- Stands on the deck of a camera head and carries the tilt motor. y runs along the deck from the pan axis, heights from the deck's top.
- Motor: 42.3 mm square, 0.28 kg, 22 mm pilot, four M3 holes on a 31 mm square. Its axis is at y −25.65, height 37.5. Its pulley begins 6.5 mm from its face, and the middle of the belt lies 17 mm from that face.
- A belt runs to a shaft at y −65.5, height 50, and must be tightened when fitted. Its working pull is up to 41 N.
- Two M3 × 16 screws come up through the 10 mm deck at y −42 and −27.5, 3 mm from the plane of the motor's face.
- The pan wheel lies beside the foot: radius 22.2 about y 0, with parts up to height 14.5. The motor's face is 8.5 mm from that wheel's axis.
- 1,500 a year.

The belt pulls along the plate, where flat stock is stiff, but 14 mm beside its middle. Its 41 N so twist the plate with 0.57 N m, which turns the 23 × 6 mm foot by less than 0.02° over its 17 mm of height, so no bracket or rib is needed. Outline and pilot slot are cut by laser from 6061, and the holes drilled in a jig. The laser leaves 0.5 mm on the lower edge, which is milled square before drilling: a slant of 0.1 mm across its 6 mm would lean the plate by 1° and shift the pulley by 0.6 mm.

The plate is 6 mm thick. That leaves 1.5 mm of metal on each side of an M3 thread in its lower edge, and 0.5 mm to the pulley. The belt's 41 N, at 37.5 mm height over screws 14.5 mm apart, puts 106 N on a screw.

The foot ends at y −23 to miss the pan wheel. Above height 17 the plate widens over the wheel to 41 mm, and takes all four motor screws.

The belt runs mostly along y, so the motor slides that way: the pilot slot is 23 × 22.2 mm, and the M3 screws pass 4 mm holes. That gives 0.5 mm each way.

CAD program (build123d, mm):

```python
"""Tilt motor plate, drawn flat: the deck's y runs along x, heights run along y with the deck's top at 31, and the motor's face lies on z = 0."""

import math
from build123d import *

TILT_Z = 55  # pan stands on the origin; tilt runs along y and crosses it
MODULE = 0.7
TEETH = 60
WORM_D = 10
WHEEL_R = MODULE * TEETH / 2
CENTRES = WHEEL_R + WORM_D / 2
WHEEL_FACE = 6
WHEEL_BOSS = (19.9, 2)
WHEEL_HUB = (23, 4)
BIG = (20, 23.8, 32, 7)
SMALL = (17, 19.9, 26, 5)
SPACER_L = 8
TILT_SPACER_L = 5.5
WHEEL_L = WHEEL_BOSS[1] + WHEEL_FACE + WHEEL_HUB[1]
PAN_STACK, TILT_STACK = (BIG[3] + spacer + SMALL[3] + WHEEL_L for spacer in (SPACER_L, TILT_SPACER_L))  # shoulder to cap
BELT_PITCH = 2
MOTOR_TEETH = 16
WORM_TEETH = 30
PLATE_T, PILOT_D, TENSION = 6, 22, 0.8  # motor plates
PAN_SHOULDER_Z = 11
DECK_TOP = 31
PAN_WHEEL_Z = PAN_SHOULDER_Z + PAN_STACK - WHEEL_HUB[1] - WHEEL_FACE / 2
PAN_MOTOR = dict(side=35, length=34, pitch=26, corner=4, shaft=22, face=7, y=54.1, belt=52, screws=3)  # NEMA 14; the deck would hide a fourth screw from the key
TILT_SHOULDER_Y = -79.5
TILT_WHEEL_Y = TILT_SHOULDER_Y + BIG[3] + WHEEL_HUB[1] + WHEEL_FACE / 2
TILT_MOTOR = dict(side=42.3, length=40, pitch=31, corner=4.5, shaft=24, face=8.5, y=-25.65, belt=65, screws=4)  # NEMA 17
TILT_PLATE_FOOT, TILT_PLATE_SCREWS = -23, (-42, -27.5)
PITCH = {2: 0.4, 2.5: 0.45, 3: 0.5, 4: 0.7, 5: 0.8}
DOWN = (Align.CENTER, Align.CENTER, Align.MAX)
Y = Vector(0, 1, 0)
CUT = Mode.SUBTRACT


def polar(radius, degrees):
    return radius * math.cos(math.radians(degrees)), radius * math.sin(math.radians(degrees))


def facing(point, way, across=None):
    """A place at point whose z points along way."""
    return Location(Plane(origin=point, z_dir=way, x_dir=across))


def outline(corners, plane=Plane.XY):
    """A face through corners (u, v) or (u, v, corner radius)."""
    with BuildSketch(plane, mode=Mode.PRIVATE) as sketch:
        with BuildLine():
            Polyline([c[:2] for c in corners], close=True)
        make_face()
        for c in corners:
            if len(c) > 2 and c[2]:
                fillet(sketch.vertices().sort_by_distance((c[0], c[1], 0))[0], c[2])
    return sketch.sketch.face()


def bore(d, depth):
    Cylinder(d / 2, depth, align=DOWN, mode=CUT)


def tapped(d, depth):
    """A blind thread, drilled three pitches deeper."""
    bore(d, depth)
    bore(d - PITCH[d], depth + 3 * PITCH[d])


def square(pitch):
    return [(i * pitch / 2, j * pitch / 2) for i, j in ((1, 1), (-1, 1), (-1, -1), (1, -1))]


PULLEY_R = [n * BELT_PITCH / (2 * math.pi) for n in (WORM_TEETH, MOTOR_TEETH)]


def belt_centres(teeth):
    """Distance between the pulleys for a belt of so many teeth."""
    free = (teeth * BELT_PITCH - math.pi * sum(PULLEY_R)) / 4
    return free + math.sqrt(free**2 - (PULLEY_R[0] - PULLEY_R[1]) ** 2 / 2)


PAN_WORM_YZ, TILT_WORM_YZ = (CENTRES, PAN_WHEEL_Z), (TILT_WHEEL_Y, TILT_Z + CENTRES)
for motor, (worm_y, worm_z), side in ((PAN_MOTOR, PAN_WORM_YZ, 1), (TILT_MOTOR, TILT_WORM_YZ, -1)):
    motor["centres"] = belt_centres(motor["belt"])
    motor["angle"] = side * math.degrees(math.acos((motor["y"] - worm_y) / motor["centres"]))
    motor["z"] = worm_z + polar(motor["centres"], motor["angle"])[1]
    motor["wrap"] = math.degrees(math.asin((PULLEY_R[0] - PULLEY_R[1]) / motor["centres"]))
PLATE_THREAD, MOTOR_HOLE_D = 7, 4


def motor_holes(motor):
    return [(motor["y"] + u, motor["z"] + v) for u, v in square(motor["pitch"])[:motor["screws"]]]


def motor_plate(corners, motor, foot, screws):
    """A flat plate in y and z that stands on the deck; the motor slides along y in wide holes to tighten its belt."""
    with BuildPart() as plate:
        with BuildSketch():
            add(outline(corners))
            with Locations((motor["y"], motor["z"])):
                SlotOverall(PILOT_D + 0.2 + TENSION, PILOT_D + 0.2, mode=CUT)
            with Locations(motor_holes(motor)):
                Circle(MOTOR_HOLE_D / 2, mode=CUT)
        extrude(amount=PLATE_T)
        with Locations([facing((y, foot, PLATE_T / 2), -Y) for y in screws]):
            tapped(3, PLATE_THREAD)
    return plate.part


half, y, z = TILT_MOTOR["side"] / 2 - 0.6, TILT_MOTOR["y"], TILT_MOTOR["z"]
corners = [(y - half, DECK_TOP, 1), (TILT_PLATE_FOOT, DECK_TOP, 1), (TILT_PLATE_FOOT, z - half, 4), (y + half, z - half, 3), (y + half, z + half, 3), (y - half, z + half, 3)]

result = motor_plate(corners, TILT_MOTOR, DECK_TOP, TILT_PLATE_SCREWS)
```
